Please design the toothed wheel that drives one rubber track of a slope mower.

Track: 60 mm pitch. Its steel core bars are 20 mm round, with their centres on the track's inner face. Its length is constant 7 mm outside that face. Between the bars are pockets 22 mm wide, 40 mm long and 11 mm deep.

Hub: it turns at 103 rpm, and the track must then run at 68 m/min. It offers a 44.8 mm spigot, a 90 mm flange and four M10 threads on a 68 mm circle, all about the axis.

Torque is 105 N·m, with 210 N·m at peak, in both directions. It runs dry in mud, sand and grass. We need 400 a year, two for each machine.

Speed fixes the teeth: 68,000 / (103 x 60) = 11. Eleven pitches put the track's constant-length line at a radius of 105 mm, and its inner face at 98 mm.

Each bar must rest in a gullet, so the gullets reach down to 88 mm and have an 11 mm radius, 1 mm more than the bar's. Flanks open at 35° to let bars in and out. The teeth end at 108 mm, which takes them 10 mm into the 11 mm pockets.

At peak one tooth may carry 210 / 0.098 = 2.1 kN, little for its size. Grit is the real enemy, so I use 12 mm wear plate of 450 HB. That leaves 5 mm of play on each side in the pocket. A laser cuts the whole outline, and no machining of hard plate follows.

Eight 20 mm holes outside the hub's flange let mud out. The bore is 45.2 mm, with four 11 mm bolt holes.

The model, in build123d:

```python
"""Sprocket. A tooth lies on x."""

import math
from build123d import *

CLEAR = {3: 3.4, 4: 4.5, 5: 5.5, 6: 6.6, 8: 9, 10: 11, 12: 13.5, 16: 17.5}  # clearance holes
TRACK_PITCH = 60
CORD = 7
TEETH = 11
SPROCKET_T = 12
SPROCKET_R = TEETH * TRACK_PITCH / 2 / math.pi - CORD  # where the track lies
SPROCKET_PCD, SPROCKET_BORE = 68, 45


def tan(degrees):
    return math.tan(math.radians(degrees))


def sin(degrees):
    return math.sin(math.radians(degrees))


def rounded(points, radius):
    """A polygon with round corners; a third number in a point is its own radius."""
    with BuildSketch() as outline:
        with BuildLine():
            Polyline(*(p[:2] for p in points), close=True)
        make_face()
        for p in points:
            if r := p[2] if len(p) > 2 else radius:
                fillet(outline.vertices().sort_by_distance((p[0], p[1], 0))[0], r)
    face = outline.sketch.face()
    return face if face.normal_at().Z > 0 else -face


BAR_D = 20
TOOTH_H = 10

root, flank = SPROCKET_R - BAR_D / 2, 35
apex = root + 11 - 11 / sin(flank)
gullet = rounded([(apex, 0, 11), (apex + 40, -40 * tan(flank), 0), (apex + 40, 40 * tan(flank), 0)], 0)
with BuildPart() as sprocket:
    with BuildSketch():
        Circle(SPROCKET_R + TOOTH_H)
        with PolarLocations(0, TEETH, 180 / TEETH):
            add(gullet, mode=Mode.SUBTRACT)
        Circle(SPROCKET_BORE / 2 + 0.1, mode=Mode.SUBTRACT)
        with PolarLocations(SPROCKET_PCD / 2, 4, 45):
            Circle(CLEAR[10] / 2, mode=Mode.SUBTRACT)
        with PolarLocations(65, 8):
            Circle(10, mode=Mode.SUBTRACT)  # lets mud out
    extrude(amount=SPROCKET_T)

result = sprocket.part
```
